Design the carrier for the tank and pump of a sprayer that hangs on a robot's tail. Heights are from the floor; y is rearward from the drive axle.

- The tail's face leans forward 25 degrees and passes y = 269 at 568 mm height. At ±82 mm it has two headed studs at 568 mm (neck 8, head 13, with 2.8 between head and face) and M6 threads at 472 and 508 mm. Cable bushings, 24 mm across, stand at ±18 mm, 520 mm high. Each of these heights is where the axis, square to the face, crosses the shell 3.15 mm beneath it; on the face itself it is 1.3 mm more.
- Tank: base at 618 mm. M6 threads at ±60 mm, y = 290 and 414; a 42 mm outlet at y = 394. Full, it weighs 85 N; take it as acting at y = 350.
- Pump: 140 × 68 × 66 mm, underside at 450 mm, M4 threads at ±62 mm, y = 359 and 411.
- Side sheets stand 193.9 mm apart. They are screwed to 12.7 mm cross bars at y = 452, just below the level of the tank's base, and y = 432, beside the pump, each with M4 threads at ±64 mm.

One person hangs it on. Disinfectant drips; 50 a year.

Tank above, pump below and a leaning wall behind suggest one strip with two bends: an upper shelf, a back that lies on the tail, and a lower shelf. It is laser-cut from 2.28 mm 5052-H32, which bends to a 2.5 mm radius, and powder coated against the drips. The cross bar beside the pump dams the lower shelf, so without drains liquid could stand up to 12.7 mm deep round the pump. Two 6 mm holes in that shelf, at x = ±84 mm, y = 420, let it out in front of the bar; it drips on the tail some 200 mm below. The strip is 193 mm wide, which leaves 0.46 mm at each side sheet. At the full 193.9 mm there would be no room for the coat, some 0.1 mm on each edge, or for the swelling at the bends, and the sheets would bear on its edges and not on the cross bars.

The full tank acts 100 mm from the upper bend: 8,500 / 167 = 51 MPa, against a yield of about 190. The shelf alone would sag by some 6 mm at its end, so the cross bar there ties it to the side sheets, which prop it.

Two keyholes take the weight while the screws are driven. The studs' heads enter 15 mm holes, and the frame drops 11 mm onto the necks. Four 8 mm holes for M6 screws then lock it. The window round the cable bushings is 43 mm high, so it clears them during that drop.

A 44 mm hole passes the tank's outlet.

The part in build123d (millimetres):

```python
"""Sprayer frame."""

import math
from build123d import *

def tan(angle):
    return math.tan(math.radians(angle))


def cos(angle):
    return math.cos(math.radians(angle))


def sin(angle):
    return math.sin(math.radians(angle))


def four(a, b, x=0, y=0):
    """The corners of a rectangle, a and b to each side of its middle."""
    return [(x + i * a, y + j * b) for i in (1, -1) for j in (-1, 1)]


def both(points):
    """Each point and its mirror image across x = 0."""
    return [(side * x, y) for side in SIDES for x, y in points]


SIDES = (1, -1)  # the robot's left, its right
DOWN = (Align.CENTER, Align.CENTER, Align.MAX)
CLEAR = {3: 3.4, 4: 4.5, 5: 5.5, 6: 6.6, 8: 9}  # ISO 273 medium
TAIL_LEAN = 25
RUMP = (418, 241)
COVER_WALL = 3
COVER_GAP = 0.15
PANEL_HOLE = 8
TAIL_SCREWS = [(82, 472), (82, 508)]
TAIL_GLANDS = both([(18, 520)])
HANGER_AT, HANGER, HANGER_HEAD, HANGER_LIFT = (82, 568), (12, 8, 3), (13, 3), 11  # the sprayer's studs: x, z; foot, neck and the neck's length; head; the keyholes' length
CASE_W = 200
CASE_BACK = 542
CASE_Z = (448, 826)
SHELF_Z = 618
THICK_T, SHEET_T, THIN_T = 3.04, 2.28, 1.9
BEND_R = {THICK_T: 4, SHEET_T: 2.5, THIN_T: 4}
BAR, BAR_HOLE_X, SHELF_END, CASE_SEAM = 12.7, 64, 462, 446
CASE_INNER = CASE_W - 2 * THICK_T
SIDE_GAP = 0.46  # from each edge to its side sheet: room for the coat and the swelling at the bends
PUMP = (140, 68, 66)
PUMP_Y = 385
FILLER_Y = 394
OUTLET_BOSS = (32, 42, 8)
TANK_SCREWS = both([(60, 290), (60, 414)])
SHELF_DRAIN = (84, 420, 6)  # x, y, diameter, in front of the cross bar that dams the lower shelf


def spot(at, way, across=None):
    """A place whose z axis points along way."""
    return Plane(origin=at, x_dir=across, z_dir=way).location


def bore(diameter, depth):
    """A hole down from each current location."""
    Cylinder(diameter / 2, depth, align=DOWN, mode=Mode.SUBTRACT)


def rounded(points, radius=0):
    """A face through (u, v) or (u, v, radius) corners."""
    corners = [(*p, radius)[:3] for p in points]
    turn = sum(a[0] * b[1] - b[0] * a[1] for a, b in zip(corners, corners[1:] + corners[:1]))
    with BuildSketch(mode=Mode.PRIVATE) as shape:
        Polygon(*[c[:2] for c in (corners if turn > 0 else corners[::-1])], align=None)
        for u, v, r in corners:
            if r:
                fillet(shape.vertices().sort_by_distance((u, v, 0))[0], r)
    return shape.sketch


def slab(width, front, back, radius):
    """A rounded rectangle, centred in x, from front to back."""
    return rounded([(width / 2, front), (width / 2, back), (-width / 2, back), (-width / 2, front)], radius)


def sheet_section(path, thickness, radii):
    """The section of a bent sheet whose middle runs along path, with these inner radii."""
    points = [Vector(p) for p in path]
    ways = [(b - a).normalized() for a, b in zip(points, points[1:])]
    lefts = [Vector(-w.Y, w.X) for w in ways]
    sides = []
    for side in SIDES:
        row = [(points[0] + lefts[0] * side * thickness / 2, 0)]
        for k, r in enumerate(radii):
            mitre = (lefts[k] + lefts[k + 1]) / (1 + lefts[k].dot(lefts[k + 1]))
            inside = ways[k].cross(ways[k + 1]).Z * side > 0
            row.append((points[k + 1] + mitre * side * thickness / 2, r if inside else r + thickness))
        sides.append([*row, (points[-1] + lefts[-1] * side * thickness / 2, 0)])
    return rounded([(p.X, p.Y, r) for p, r in sides[0] + sides[1][::-1]])


def bent(path, thickness, radii, width):
    """A strip along x, bent to a path in y and z."""
    with BuildPart(mode=Mode.PRIVATE) as strip:
        extrude(Plane.YZ * sheet_section(path, thickness, radii), width / 2, both=True)
    return strip.part


def tail_y(z, inset=0):
    """The straight part of the tail."""
    return RUMP[0] - tan(TAIL_LEAN) * (z - RUMP[1]) - inset / cos(TAIL_LEAN)


def level(at, normal):
    """A place on a wall, its z outward and its x level."""
    return spot(at, normal, Vector(0, 0, 1).cross(Vector(normal)))


def on_tail(x, z, inset=0):
    """A place on the line that stands square on the shell's tail at x and z."""
    return level((x, tail_y(z), z), (0, cos(TAIL_LEAN), sin(TAIL_LEAN))) * Pos(Z=-inset)


COVER_FACE = -COVER_GAP - COVER_WALL  # the tail's face, as an inset from the shell beneath it


def plan(place, points):
    """Points of a place, as x and y outside it."""
    return [tuple((place * Pos(*point)).position)[:2] for point in points]


def feet(size, edge=8):
    return four(size[0] / 2 - edge, size[1] / 2 - edge)


def strip(path, thickness, width, radius=None):
    return path, thickness, [radius or BEND_R[thickness]] * (len(path) - 2), width


def pierce(thickness, *rows):
    """Rows of (diameter, places on a face of the sheet)."""
    for diameter, places in rows:
        with Locations(*places):
            bore(diameter, thickness)


def window(place, width, length, thickness):
    extrude(Plane(place) * slab(width, -length / 2, length / 2, 10), -thickness, mode=Mode.SUBTRACT)


def at_height(points, z, down=False):
    return [Pos(x, y, z) * Rot(X=180 * down) for x, y in points]


CASE_LOW, CASE_HIGH, CASE_REAR = CASE_Z[0] + SHEET_T, CASE_Z[1] - SHEET_T, CASE_BACK - SHEET_T  # the case's inside
SPRAYER_STRIP = strip([(SHELF_END, SHELF_Z - SHEET_T / 2), *[(tail_y(z, COVER_FACE - SHEET_T / 2), z) for z in (SHELF_Z - SHEET_T / 2, CASE_Z[0] + SHEET_T / 2)],
                       (CASE_SEAM - 0.25, CASE_Z[0] + SHEET_T / 2)], SHEET_T, CASE_INNER - 2 * SIDE_GAP)
BAR_PLACES = [Pos(0, SHELF_END - 10, SHELF_Z - SHEET_T - BAR / 2), Pos(0, CASE_SEAM - 14, CASE_LOW + BAR / 2) * Rot(X=180),  # these two are on this frame, the next two are not; z points to the sheet
              Pos(0, 456, CASE_HIGH - BAR / 2), Pos(0, CASE_REAR - BAR / 2, 640) * Rot(X=-90)]
BAR_SCREWS = [place * Pos(side * BAR_HOLE_X, 0, BAR / 2 + SHEET_T) for place in BAR_PLACES for side in SIDES]
PUMP_SCREWS = plan(Pos(0, PUMP_Y), feet(PUMP))
SPRAYER_FACE = COVER_FACE - SHEET_T  # as an inset

with BuildPart() as frame:
    add(bent(*SPRAYER_STRIP))
    pierce(SHEET_T, (PANEL_HOLE, [on_tail(x, z, SPRAYER_FACE) for x, z in both(TAIL_SCREWS)] + at_height(TANK_SCREWS, SHELF_Z)),
           (OUTLET_BOSS[1] + 2, [Pos(0, FILLER_Y, SHELF_Z)]), (CLEAR[4], BAR_SCREWS[:4] + at_height(PUMP_SCREWS, CASE_LOW)),
           (SHELF_DRAIN[2], at_height(both([SHELF_DRAIN[:2]]), CASE_LOW)))
    window(on_tail(0, TAIL_GLANDS[0][1], SPRAYER_FACE) * Pos(0, -HANGER_LIFT / 2), 72, 32 + HANGER_LIFT, SHEET_T)  # clears the glands while the case is hung on
    with BuildSketch(*[Plane(on_tail(x, z, SPRAYER_FACE)) for x, z in both([HANGER_AT])]):  # keyholes
        with Locations((0, -HANGER_LIFT / 2 - 0.2)):
            SlotCenterToCenter(HANGER_LIFT, HANGER[1] + 0.4, rotation=90)
        with Locations((0, -HANGER_LIFT)):
            Circle(HANGER_HEAD[0] / 2 + 1)
    extrude(amount=-SHEET_T, mode=Mode.SUBTRACT)

result = frame.part
```
